Two bushes carry the pivot of a robot's wheel arm and also fix the arm sideways. The arm is 52 mm wide, with a 13 mm hole through each of its 4 mm walls. It hangs between two frame ears whose inside faces are 57 mm apart. A stainless pin of 9.9 mm runs through ears and arm. The arm swings by up to 5° as the floor changes, and it may shift by no more than 0.5 mm to each side. When the robot is pushed over onto one wheel, a bush carries up to 1.3 kN across the pin. The place is low down, dusty and seldom greased. At 20 robots a year, 40 bushes are needed.

Small swings under load, with little grease, suit phosphor bronze on a stainless pin. Forty a year are turned from bar and reamed.

The arm leaves (57 − 52) / 2 = 2.5 mm beside each wall. A flange 2 mm thick fills all but the allowed 0.5 mm, so the bush is pivot and side stop in one. The flange is 17 mm across, which gives a ring 2 mm wide against the arm's wall.

The body is 8 mm long, twice the wall, so the pin bears over 10 mm with the flange. At 1.3 kN the pressure is 1,300 / (10 × 10) = 13 MPa, which is modest for bronze.

The body is 13.05 mm across, for a press fit in the 13 mm hole, with a 0.5 mm chamfer to start it. Pressing closes the 10 mm bore by about 0.04 mm, which leaves about 0.06 mm of play on the pin.

The part in CadQuery (millimetres):

```python
"""Thrust bush."""

import cadquery as cq

LEAD_IN = 0.5
ARM_T = 4
ARM_W = 52
PIVOT_D = 10
BUSH_D, BUSH_L, BUSH_FLANGE_D, BUSH_PRESS = 13, 8, 17, 0.05
BRACKET_W = 65
END_PLAY = 0.5  # each way: this arm's play
THRUST_FLANGE = (BRACKET_W - ARM_W) / 2 - ARM_T - END_PLAY

bush = (
    cq.Workplane("XY")
    .circle((BUSH_D + BUSH_PRESS) / 2)
    .extrude(BUSH_L)
    .faces(">Z")
    .edges()
    .chamfer(LEAD_IN)
    .union(cq.Workplane("XY").circle(BUSH_FLANGE_D / 2).extrude(-THRUST_FLANGE))
    .faces(">Z")
    .workplane(origin=(0, 0, 0))
    .hole(PIVOT_D)
)

result = bush
```
